One half of a toy robot's left forearm, split in the plane z = 0, with x running from the elbow's axis to the wrist and z along that axis. At the elbow it carries the upper arm's eye, 5 mm thick about the split with a 4.2 mm hole, and a friction ring squeezed to 1.17 mm on top of it; the eye's link is 7 mm wide, and its heel, of 5.3 mm radius, must be stopped on a face 110 degrees from the forearm's axis when the arm is straight, while the elbow bends to 100. There the upper arm's 9.4 mm barrel, parallel to the elbow's axis and 10.8 mm from it, must clear this half. At x 12 the fist's 5.5 mm peg enters, with an 8.5 mm flange, a second friction ring squeezed to 1.17 mm between that flange and the end wall, and a 4.6 mm journal that ends 7.4 mm in; the other half brings a 1.7 x 6 mm screw on the elbow's axis, its head seated at z -4.1, and 1.9 mm holes at (6, ±4.6). A child may push 25 N on the knuckles, 25.7 mm from the elbow, and 200,000 are needed a year.

The elbow's pin is part of this half: 4.05 mm at its root, tapering for the mould, and cored for the screw. One screw then closes the forearm and bites 4.4 mm in the pin. A 6 mm boss behind it gives the friction ring its flat face at z 3.67.

The screw holds only the elbow end. At the wrist, two 1.8 mm dowels, 2.8 mm long, are cemented into the other half. Between their bosses a 1.4 mm rib carries the peg's journal, so the 1.8 mm end wall does not take the fist's bending alone.

White ABS, injection moulded, with a 1.4 mm wall. The back wall ends in a radial face at 110 degrees, so the heel meets it squarely. 25 N x 25.7 mm = 643 N mm, or 138 N at 4.65 mm radius. Over 1.3 x 5 mm, shared with the other half, that is 21 MPa on average. The peak will be higher, so this is the spot to test.

CAD program (CadQuery, mm):

```python
"""Left forearm top."""

import math
import cadquery as cq

DRAFT, BOSS_DRAFT = 0.7, 1  # ribs and cores; round bosses
CONE = 0.025  # slope of round faces that stand across a parting
RUN = 0.2
CORD, SQUEEZE = 1.5, 0.22  # the O-rings that brake the joints; 15 to 29% at 0.1 of scatter
RING_GAP = CORD * (1 - SQUEEZE)
RAMP, RAMP_L = 0.5, 1.4  # at each half seat's edge: it squeezes the ring at 20 degrees as the peg is laid in
ROOT, LEAD_IN, FLANGE = 0.5, 0.35, 1.3  # radius at a peg's root, chamfer of its bore, thickness of the flange behind its ring
LIMB_PILOT = 1.35
UPPER_ARM, FOREARM = 16, 12
ELBOW_BEND = 100
RIB = 1.2
ARM_BARREL = 9.4
ARM_BARREL_X = 5.2
ARM_LINK_W, ARM_LINK_T, CHEEK, CHEEK_Z = 7, 5, 10.8, 7.3
CHEEK_EDGE, CHEEK_BLEND, CUFF_EDGE = 0.8, 1.2, 1
FOREARM_WALL, ELBOW_PIN, ELBOW_BOSS = 1.4, 4, 6
HEEL_ANGLE = 110
FOREARM_PROFILE = [(-1, 4.6), (1.5, 5.8), (4, 6.6), (7, 7.1), (9.8, 6.8), (11.8, 5.8)]  # x, radius
FOREARM_DOWELS, DOWEL, DOWEL_L = [(6, -4.6), (6, 4.6)], 1.8, 2.8  # cemented, they hold the halves shut at the wrist
WRIST_PEG = 5.5
WRIST_WALL = 1.8
WRIST_TAIL, WRIST_TAIL_D = 7.4, 4.6  # the peg's end, from the forearm's face, and its journal in the cross rib

STANDING = cq.Plane(origin=(0, 0, 0), xDir=(0, 0, 1), normal=(1, 1, 0))  # turned profiles about the z axis


def polar(length, angle):
    """A vector in the xy plane."""
    return cq.Vector(length * math.cos(math.radians(angle)), length * math.sin(math.radians(angle)), 0)


def post(d, z0, z1, draft=BOSS_DRAFT):
    """A round post, d across at z0, that grows by its draft toward z1."""
    height = abs(z1 - z0)
    end_radius = d / 2 + height * math.tan(math.radians(draft))
    return cq.Workplane(obj=cq.Solid.makeCone(d / 2, end_radius, height, cq.Vector(0, 0, z0), cq.Vector(0, 0, z1 - z0)))


def pilot(d, z0, z1):
    """The cored hole for a tapping screw, with its mouth at z0."""
    return post(d + 0.06, z0, z1, -DRAFT)


def dowel(d, length):
    """A pin with a lead-in, rooted above z = 0 and standing out below it."""
    return turned([(-length, 0), (-length, d / 2 - 0.3), (0.4 - length, d / 2), (1, d / 2), (1, 0)], STANDING)


def turned(points, plane):
    """A profile of (along, radius), turned about the plane's x axis."""
    return cq.Workplane(plane).polyline(points).close().revolve(360, (0, 0, 0), (1, 0, 0))


def peg_seat(d, wall, x, tail, tail_d):
    """What is cut from both halves for a peg, d across: a chamfered bore, room for ring and flange, the tail's bore, and the ramps at the parting."""
    plane = cq.Plane(origin=(x, 0, 0), xDir=(1, 0, 0), normal=(0, 0, 1))
    r, crown, gland, ring = (d + RUN) / 2, (d + CORD) / 2, d / 2 + CORD + 0.3, -wall - RING_GAP
    back = ring - FLANGE - 0.3
    bore = [
        (1, 0),
        (1, r + LEAD_IN),
        (0, r + LEAD_IN),
        (-LEAD_IN, r),
        (LEAD_IN - wall, r),
        (-wall - CONE * (r + LEAD_IN - crown), r + LEAD_IN),
        (-wall - CONE * (gland - crown), gland),
    ]
    pocket = [(ring + 0.2, gland), (ring, gland - 0.2), (back + CONE * CORD, gland - 0.2)]
    end = [(back, (tail_d + RUN) / 2), (-tail - 0.5, (tail_d + RUN) / 2), (-tail - 0.6, 0)]
    ramps = (
        cq.Workplane("XZ", origin=(x, 0, 0))
        .polyline([(RAMP - wall, 0), (-wall - RAMP / 2, 1.5 * RAMP_L), (-wall - RAMP / 2, -1.5 * RAMP_L)])
        .close()
        .extrude(gland, both=True)
        .intersect(turned([(0, 0), (0, gland - 0.05), (ring, gland - 0.05), (ring, 0)], plane))
    )
    return [turned(bore + pocket + end, plane), ramps]


def rounded_cuff(spline, end):
    """The barrel's spline, cut short, and the arc that leads from it into the cuff's face, which meets the axis at end."""
    face_in = cq.Vector(-1, -CONE, 0).normalized()
    low, high = 0.5, 1.0
    for _ in range(50):  # halve the span in which the arc touches the spline
        t = (low + high) / 2
        tangent = spline.tangentAt(t)
        spline_in = cq.Vector(tangent.y, -tangent.x, 0)
        centre = spline.positionAt(t) + spline_in * CUFF_EDGE
        if (centre - cq.Vector(end, 0, 0)).dot(face_in) > CUFF_EDGE:
            low = t
        else:
            high = t
    side = spline.trim(spline.paramAt(0), spline.paramAt(t))
    middle = centre - (spline_in + face_in).normalized() * CUFF_EDGE
    return [side, cq.Edge.makeThreePointArc(side.endPoint(), middle, centre - face_in * CUFF_EDGE)]


def forearm_body(wall):
    """Barrel and cheeks, whole."""
    root = WRIST_PEG / 2 + ROOT
    end = FOREARM + CONE * root - (WRIST_WALL + 0.3) * wall / FOREARM_WALL
    profile = [(x, r - wall) for x, r in FOREARM_PROFILE if x < end - 1]
    profile.append((end - CONE * FOREARM_PROFILE[-1][1], FOREARM_PROFILE[-1][1] - wall * 0.45))
    r, top = CHEEK / 2 - wall, CHEEK_Z - wall
    spline = cq.Edge.makeSpline([cq.Vector(x, y, 0) for x, y in profile])
    outline = [spline] if wall else rounded_cuff(spline, end)
    corners = [outline[-1].endPoint(), cq.Vector(end, 0, 0), cq.Vector(profile[0][0], 0, 0), spline.startPoint()]
    outline += [cq.Edge.makeLine(a, b) for a, b in zip(corners, corners[1:])]
    section = cq.Face.makeFromWires(cq.Wire.assembleEdges(outline))
    barrel = cq.Workplane(obj=cq.Solid.revolve(section, 360, cq.Vector(0, 0, 0), cq.Vector(1, 0, 0)))
    cheeks = (
        turned(
            [(-top, 0), (-top, r - 0.13), (0, r), (top, r - 0.13), (top, 0)],
            cq.Plane(origin=(0, 0, 0), xDir=(0, 0, 1), normal=(1, 0, 0)),
        )
        .faces("|Z")
        .edges()
        .fillet(CHEEK_EDGE)
    )
    return barrel.union(cheeks)


def forearm_openings():
    """The notch that the upper arm swings in, whose edges stop the elbow (bent at the link, straight at its heel), and the wrist's seat."""
    w = ARM_LINK_W / 2 + 0.02
    along = polar(-1, ELBOW_BEND)
    corner = polar(-w, ELBOW_BEND + 90)
    # about the elbow's axis, the heel's sector goes from the stop face of the straight arm back to the link
    heel = [(0, 0), polar(CHEEK, HEEL_ANGLE), (-CHEEK, 0)]
    notch = (
        cq.Workplane("XY")
        .polyline(heel + [(-12, 0), (-12, -12), corner + along * 12, corner])
        .close()
        .extrude(ARM_LINK_T / 2 + 0.15, both=True)
    )
    return [notch, *peg_seat(WRIST_PEG, WRIST_WALL, FOREARM, WRIST_TAIL, WRIST_TAIL_D)]


def forearm_half():
    barrel = polar(ARM_BARREL_X - UPPER_ARM, ELBOW_BEND)  # where the upper arm's barrel lies with the elbow fully bent
    room = forearm_body(FOREARM_WALL).cut(
        cq.Workplane("XY").moveTo(barrel.x, barrel.y).circle(ARM_BARREL / 2 + RIB).extrude(10, both=True)
    )

    # the dowels' bosses, and between them the rib for the wrist peg's tail
    rib_l = 2 * FOREARM_DOWELS[1][1]
    growth = 2 * CHEEK_Z * math.tan(math.radians(DRAFT))
    dowels = (
        cq.Workplane("XY", origin=(FOREARM - WRIST_TAIL + FOREARM_WALL / 2, 0, 0))
        .rect(FOREARM_WALL, rib_l)
        .workplane(offset=CHEEK_Z)
        .rect(FOREARM_WALL + growth, rib_l + growth)
        .loft(ruled=True)
    )
    for x, y in FOREARM_DOWELS:
        dowels = dowels.union(post(2 * DOWEL, 0, CHEEK_Z).translate((x, y, 0)))
    dowels = dowels.intersect(forearm_body(FOREARM_WALL / 2))

    half = forearm_body(0).intersect(cq.Workplane("XY").box(60, 60, 30, centered=(True, True, False)))
    cheek = half.faces("%CONE").edges().vals()
    half = (
        half.faces("%REVOLUTION")
        .edges()
        .filter(lambda edge: any(edge.isSame(other) for other in cheek))
        .fillet(CHEEK_BLEND)
        .cut(room)
        .cut(post(ARM_BARREL + 0.2, -1, 8).translate(barrel))
        .union(dowels)
    )
    for opening in forearm_openings():
        half = half.cut(opening)
    return half


def make_left_forearm_top():
    top = (
        forearm_half()
        .union(post(ELBOW_BOSS, ARM_LINK_T / 2 + RING_GAP, CHEEK_Z - 0.7))
        .union(post(ELBOW_PIN + 0.05, ARM_LINK_T / 2 + RING_GAP + 0.2, -ARM_LINK_T / 2, -DRAFT))
        .cut(pilot(LIMB_PILOT, -ARM_LINK_T / 2, CHEEK_Z - 1.5))
    )
    for x, y in FOREARM_DOWELS:
        top = top.union(dowel(DOWEL, DOWEL_L).translate((x, y, 0)))
    return top


result = make_left_forearm_top()
```
